- Joins the front ends of the two floor tubes of a folding treadmill's stand, so that the stand keeps its width and doesn't twist.
- The floor tubes are 55 mm square, 14 to 69 mm above the floor, with 715 mm between their inner faces. The tie is welded to those faces, centred 31 mm above the floor.
- Folding swings the deck's nose past it. The nose sweeps a radius of 175 mm about a cross axis 190 mm above the floor and 147 mm behind the tie's centre. Leave at least 10 mm.
- Keep 10 mm off the floor.
- Load: a sideways shove at the handrails. The empty machine starts to lift on one side at about 320 N, 1 m up; count on half of that moment, 160 N·m, at one end of this tie.
- 30,000 a year, indoors.

The swinging nose settles which way the section lies. A 50 x 25 x 2 mm tube laid flat has its top 43.5 mm above the floor, and its nearest corner is 191 mm from the fold axis, so the nose passes with 16 mm to spare. The same tube on edge, with its underside at the same height, would have that corner at 181 mm and leave only 6.

Flat, it is the weaker way for the shove: 160 N·m over about 2,250 mm³ is 71 MPa. In S355 that leaves plenty. The underside is 18.5 mm off the floor.

It needs no holes. The tube is sawn square to 715 mm, butted between the floor tubes, welded and powder coated with the stand. The 50 mm width gives a long weld at each end against twisting in plan.

The model, in FreeCAD:

```python
"""Base tie. It runs along Y from one end; Z points up from its axis, which lies 31 mm above the floor."""

import FreeCAD as App
import Part
from FreeCAD import Vector

POST_X = 385
BASE = 55
TIE_TUBE = (50, 25, 2, 2 * POST_X - BASE)

width, height, wall, length = TIE_TUBE


def rounded_bar(w, h, radius):
    """Bar along Y from the origin, centred on its axis, with its long edges rounded."""
    bar = Part.makeBox(w, length, h, Vector(-w / 2, 0, -h / 2))
    long_edges = [
        e for e in bar.Edges
        if abs(e.Vertexes[0].Y - e.Vertexes[1].Y) > length / 2
    ]
    return bar.makeFillet(radius, long_edges)


outer = rounded_bar(width, height, 2 * wall)
bore = rounded_bar(width - 2 * wall, height - 2 * wall, wall)

result = outer.cut(bore)
Part.show(result)
```
